Join a robot's shoulder to its elbow, 620 mm away; 400 a year. Measure x from the shoulder axis, z outward from mid-plane.

Shoulder reducer: 250 mm flange at z = 130, with 33 M10 threads in groups at 60°, 180° and 300°, each eight at radius 112 (10.5° pitch) and three at 88 (18°). Elbow reducer: 216 mm flange at z = 138, 24 M10 at radius 97, evenly spaced from 7.5°. Gear oil stands behind both, and a pressed 55 × 8 mm sealing cap closes the bore in the middle of each hub. Peaks: 12,000 and 9,300 N m.

End buffers strike at radius 170, z = 110, at −20° and −137° about the shoulder; and at radius 166, z = 119, ±7.5° about the elbow. M8 gauges seat at radius 220, 41°, z = 152, and elbow radius 174, 125°, z = 161.

Two 31 mm conduits run outside at z = 286. Their clamps stand at z = 264, x = 150 and 430, on M6 screws at y = ±47. An earth wire's lug takes an M6 screw at x = 478, y = −17, z = 241. Four M8 threads at x = 222 and 376, y = ±62, z = 288 take a dress pack. The forearm folds past inside, its flank at z = 129, its bracket's bolts at 147.

The arm carries large torques at both ends and must bow round the folding forearm. A sand casting in ductile iron gives that shape and the stiffness. Its hollow side faces inward, so one core forms it, and two ribs cross the hollow between flanks about 17 mm thick.

The inner face bows out to z = 153, which leaves 24 mm beside the forearm's flank and a few millimetres over its bracket's bolts. The arm narrows to about 200 mm between the hubs. Outside it rises to z = 284, while the conduits start at z = 270, so they lie in an 88 mm groove.

H7 recesses 6 mm deep centre both flanges, and O-rings and the pressed caps keep the oil in. The screws clamp 30 mm of iron at the shoulder and 22 mm at the elbow. At 50 kN each and 0.12 friction, the shoulder screws hold 21 kN m by friction, against 12.

Cast dogs meet the buffers, and ears on the flank carry the gauges. Only the faces that fit are milled; the rest is painted.

The part in CadQuery (millimetres):

```python
"""Link arm."""

import math
import cadquery as cq

LINK = 620
STOCK = 3
LEAD = 0.5
DRAFT = 1.5
PITCH = {6: 1, 8: 1.25, 10: 1.5}
CLEAR = {6: 6.6, 10: 11}
SQUEEZED = {1.5: 1.15, 2: 1.5, 3: 2.3}  # O-ring cord, and the depth of its recess
DRILL_POINT = 140
GAUGE_THREAD = 18
GAUGE_REACH = 22
GAUGE_HEAD = (16, 14)


def polar(r, angle, x=0, y=0):
    return x + r * math.cos(math.radians(angle)), y + r * math.sin(math.radians(angle))


def circle(r, count, start=0):
    return [polar(r, start + 360 * k / count) for k in range(count)]


def rod(d, z0, z1, x=0):
    return cq.Workplane("XY", origin=(x, 0, z0)).circle(d / 2).extrude(z1 - z0)


def rounded_face(points):
    """A polygon of corners (x, y) or (x, y, radius)."""
    shape = cq.Sketch().polygon([p[:2] for p in [*points, points[0]]])
    for x, y, radius in (p for p in points if len(p) == 3):
        shape = shape.vertices(cq.selectors.NearestToPointSelector((x, y, 0))).fillet(radius).reset()
    return shape


def prism(points, height, plane="XY", origin=(0, 0, 0), taper=None):
    return cq.Workplane(plane, origin=origin).placeSketch(rounded_face(points)).extrude(height, taper=taper)


def drum(points, x=0):
    """A body of revolution about the vertical at x, from its half section (radius, height)."""
    return cq.Workplane("XZ", origin=(x, 0, 0)).placeSketch(rounded_face(points)).revolve(360, (0, 0, 0), (0, 1, 0))


def boss(d, height, x, y, z):
    """A tapered cast boss that rises to the height z and carries machining stock."""
    return cq.Solid.makeCone(d / 2 + height / 6, d / 2, height + STOCK, cq.Vector(x, y, z - height))


def fitted_bore(d, mouth, end, x):
    """An H7 bore with a lead-in, open at the bottom."""
    r = d / 2
    return drum([(0, end), (r, end), (r, mouth + LEAD), (r + 2 * LEAD, mouth - LEAD), (0, mouth - LEAD)], x)


def holes(z, points, d, depth, thread=0, sink=0, above=0, x=0):
    """Drilled holes. `thread` is the tapped length, `sink` the diameter of a spot face, and `above` the stock on it."""
    core = round(d - PITCH[d] + 0.01, 1) if thread else d
    steps = [(sink, 0)] * bool(sink) + [(d, thread)] * bool(thread) + [(core, depth)]
    section = [(0, above + LEAD)]
    for size, end in steps:
        section += [(size / 2, section[-1][1]), (size / 2, -end)]
    hole = drum([*section, (0, -depth - core / 2 / math.tan(math.radians(DRILL_POINT / 2)))]).val()
    return cq.Workplane("XY", origin=(x, 0, z)).pushPoints(points).eachpoint(lambda place: hole.moved(place), True)


def tapped(z, points, d, length, **more):
    return holes(z, points, d, length + math.ceil(3 * PITCH[d]), length, **more)


class Reducer:
    """Output face at z = 0, input toward +z. The case has a nose, a flange and a pilot, which change at `steps`."""

    def __init__(self, output, nose, steps, case_screw, output_holes):
        self.output = output
        self.nose = nose
        self.steps = steps
        self.case_screw = case_screw
        self.output_holes = output_holes


A2_GROUP = [(112, 10.5 * (k - 3.5)) for k in range(8)] + [(88, 18 * k) for k in (-1, 0, 1)]
A2_GEAR = Reducer(250, 274, (8, 55, 118, 138), 12, [polar(r, a + group) for group in (60, 180, 300) for r, a in A2_GROUP])
A3_GEAR = Reducer(216, 236, (8, 43, 78, 112), 10, circle(97, 24, 7.5))
HUB_CAP = (55, 8)
O_RINGS = {"Hub": (150, 3)}
CLAMP_HOLES = [(0, -47), (0, 47)]
A2_OUT_Y = -130
A2_STOP_ANGLE = 151.5
BLOCK_Y = (-130, -90)
A2_GAUGE_R, A2_NOTCH_ANGLE = 220, 4.5
SHOULDER_R, ELBOW_R, WAIST_R, HUB_FLOOR, A3_OUT_Y = 152, 133, 1050, 160, -138
LINK_OUTSIDE = [(-165, 166), (-80, 182), (0, 216), (110, 264), (200, 281), (310, 284), (430, 274), (520, 252), (620, 221), (700, 202), (765, 193)]
LINK_INSIDE = [(-165, 98), (0, 101), (110, 118), (200, 142), (320, 153), (430, 148), (520, 131), (620, 116), (765, 113)]
LINK_TAPER = [(90, 0), (190, 4), (290, 17)]  # height, and how far the flank has drawn in
GROOVE_W, GROOVE_FLOOR, LINK_WALL, LINK_CLAMPS, CLAMP_SEAT = 88, 240, 15, (150, 430), 264
LINK_BOSSES, BOSS_SEAT = [(x, y) for x in (222, 376) for y in (-62, 62)], 288
CLAMP_POINTS = [(x, y) for x in LINK_CLAMPS for _, y in CLAMP_HOLES]
EARTH = (478, -17, GROOVE_FLOOR + 1)
A2_DOGS, A2_DOG_R, A3_DOG_R, A3_DOG_ARC = ((-20, -1), (-137, 1)), 179, 180, 15  # an A2 dog's face, and the side that backs it
MASTERING, A3_GAUGE_R, A3_NOTCH_ANGLE = {"A2": -115, "A3": 75}, 174, 200  # at these angles the pins stand over their notches
LINK_GAUGES = {"A2": (*polar(A2_GAUGE_R, A2_STOP_ANGLE + A2_NOTCH_ANGLE + MASTERING["A2"]), GAUGE_REACH - BLOCK_Y[0]),
               "A3": (*polar(A3_GAUGE_R, A3_NOTCH_ANGLE - MASTERING["A3"], LINK), GAUGE_REACH + 1 - A3_OUT_Y)}
RELIEF_R = 68  # the hubs are cast clear of the reducers inside this radius
HUBS = {"shoulder": (0, -A2_OUT_Y, A2_GEAR, 125, 72), "elbow": (LINK, -A3_OUT_Y, A3_GEAR, 112, 62)}  # place, carrier face, reducer, recess and boss radii
HUB_CAPS = HUB_FLOOR - 10, HUB_FLOOR - 2  # each lies in a dish in the middle of its hub


def hub_cuts(x, seat, gear, recess, centre):
    ring, cord = O_RINGS["Hub"]
    return [
        rod(gear.output - 10, seat - STOCK - LEAD, seat, x),  # carrier face
        fitted_bore(gear.output, seat - 6, seat, x),  # pilot
        rod(ring + 6, seat - LEAD, seat + SQUEEZED[cord], x),  # O-ring recess
        cq.Workplane("XY", origin=(x, 0, HUB_FLOOR)).circle(recess - 3).circle(centre + 4).extrude(STOCK + LEAD),  # screw face
        fitted_bore(HUB_CAP[0], seat + 4, HUB_FLOOR + 7, x),  # cap bore
        holes(HUB_FLOOR, gear.output_holes, CLEAR[10], HUB_FLOOR - seat + 1, x=x),  # screws
    ]


def link_outline(inset, z):
    """Both hubs, joined by hollow flanks."""
    lower, upper = SHOULDER_R + WAIST_R, ELBOW_R + WAIST_R
    x = (lower ** 2 - upper ** 2 + LINK ** 2) / (2 * LINK)
    y = math.sqrt(lower ** 2 - x ** 2)
    shoulder, elbow = SHOULDER_R - inset, ELBOW_R - inset
    ax, ay = x * shoulder / lower, y * shoulder / lower
    bx, by = LINK + (x - LINK) * elbow / upper, y * elbow / upper
    waist = y - WAIST_R - inset
    return (
        cq.Workplane("XY", origin=(0, 0, z))
        .moveTo(ax, ay)
        .threePointArc((x, waist), (bx, by))
        .threePointArc((LINK + elbow, 0), (bx, -by))
        .threePointArc((x, -waist), (ax, -ay))
        .threePointArc((-shoulder, 0), (ax, ay))
        .close()
        .val()
    )


def link_skin():
    side = (
        cq.Workplane("XZ", origin=(0, 200, 0))
        .spline(LINK_OUTSIDE)
        .lineTo(*LINK_INSIDE[-1])
        .spline(LINK_INSIDE[::-1])
        .close()
        .extrude(400)
    )
    flanks = cq.Solid.makeLoft([link_outline(inset, z) for z, inset in LINK_TAPER])
    return cq.Workplane(obj=flanks).intersect(side).faces(">Z").edges().fillet(14)


def link_arm_casting():
    link = link_skin()
    room = cq.Workplane(obj=cq.Solid.makeLoft([link_outline(LINK_WALL, 100), link_outline(LINK_WALL + 9, GROOVE_FLOOR - LINK_WALL)]))
    room = room.cut(rod(2 * SHOULDER_R - 14, 80, 240)).cut(rod(2 * ELBOW_R - 12, 80, 240, LINK))
    for x0, x1 in ((124, 258), (272, 378), (392, 510)):  # pockets between the ribs of the inner side
        pocket = prism([(x0, 90), (x1, 90), (x1 - 4, 224, 10), (x0 + 4, 224, 10)], 300, "XZ", (0, 150, 0))
        link = link.cut(room.intersect(pocket))
    groove = [(-GROOVE_W / 2, 290), (4 - GROOVE_W / 2, GROOVE_FLOOR, 14), (GROOVE_W / 2 - 4, GROOVE_FLOOR, 14), (GROOVE_W / 2, 290)]
    link = link.cut(prism(groove, 500, "YZ", (60, 0, 0)))
    # room for the stops
    link = link.cut(drum([(140, 80), (254, 80), (233, 134), (140, 134)]))
    link = link.cut(drum([(120, 80), (206, 80), (190, 143), (120, 143)], LINK))

    for (x, seat, gear, recess, centre), rim, cap in zip(HUBS.values(), (SHOULDER_R - 5, ELBOW_R - 4), HUB_CAPS):
        skirt = seat - gear.steps[1] + gear.case_screw + 4
        link = link.union(rod(2 * rim, skirt, HUB_FLOOR, x))
        pilot = gear.output / 2 - STOCK
        link = link.cut(drum([(0, 80), (gear.nose / 2 + 3, 80), (gear.nose / 2 + 2, seat - 6), (pilot, seat - 6), (pilot, seat - STOCK),
                              (RELIEF_R, seat - STOCK), (RELIEF_R - 3, seat + 4), (0, seat + 4)], x))
        floor, top = HUB_FLOOR + 2, HUB_FLOOR + 6
        dish = [(HUB_CAP[0] / 2 - 5, 80), (HUB_CAP[0] / 2 - STOCK, cap + 2), (36, cap + 2), (37, cap), (49, cap, 3), (52, top)]
        link = link.cut(drum([(0, 80), *dish, (centre, top), (centre + 2, floor), (recess, floor, 2), (recess + 3, 300), (0, 300)], x))

    for angle, side in A2_DOGS:
        dog = prism([(143, 0), (A2_DOG_R, 0, 2), (*polar(A2_DOG_R, 9 * side), 12), polar(143, 24 * side), polar(143, 12 * side)], 48, origin=(0, 0, 92))
        link = link.union(dog.rotate((0, 0, 0), (0, 0, 1), angle))
    slope = math.tan(math.radians(A3_DOG_ARC / 2))
    link = link.union(prism([(124, -124 * slope), (A3_DOG_R, -A3_DOG_R * slope, 7), (A3_DOG_R, A3_DOG_R * slope, 7), (124, 124 * slope)],
                            36, origin=(LINK, 0, 110)))
    link = link.union(prism([(124, -36), (A3_DOG_R - 2, -20, 14), (A3_DOG_R - 2, 20, 14), (124, 36)], 18, origin=(LINK, 0, 142), taper=5))

    for x, y, z in LINK_GAUGES.values():  # ears on the rear flank
        ear = prism([(-22, -40), (22, -40), (10, 12, 9), (-10, 12, 9)], GAUGE_THREAD - 3, origin=(x, y, z + 2 - GAUGE_THREAD), taper=DRAFT)
        link = link.union(ear).union(boss(17, 2, x, y, z))
    for x, y in LINK_BOSSES:
        link = link.union(boss(26, 16, x, y, BOSS_SEAT))
    for x, y in CLAMP_POINTS:
        link = link.union(boss(18, 22, x, y, CLAMP_SEAT))
    return link.union(boss(16, 22, *EARTH))


LINK_CUTS = [
    *(cut for hub in HUBS.values() for cut in hub_cuts(*hub)),
    holes(GROOVE_FLOOR, [(x, y) for x in (230, 455) for y in (-18, 18)], CLEAR[6], 22),  # drain holes
    tapped(CLAMP_SEAT, CLAMP_POINTS, 6, 14, sink=24, above=24),  # conduit clamps
    tapped(BOSS_SEAT, LINK_BOSSES, 8, 16, sink=32, above=STOCK),  # dress pack bosses
    *(tapped(z, [(x, y)], 8, GAUGE_REACH + 1, sink=GAUGE_HEAD[0] + 3, above=STOCK) for x, y, z in LINK_GAUGES.values()),  # gauge cartridges
    tapped(EARTH[2], [EARTH[:2]], 6, 11, sink=20, above=STOCK),  # earth screw
    holes(HUB_FLOOR, circle(108, 3, 120), 10, HUB_FLOOR + A2_OUT_Y + 6, HUB_FLOOR + A2_OUT_Y + 3),  # jacking holes
]

link = link_arm_casting()
for cut in LINK_CUTS:
    link = link.cut(cut)

result = link
```
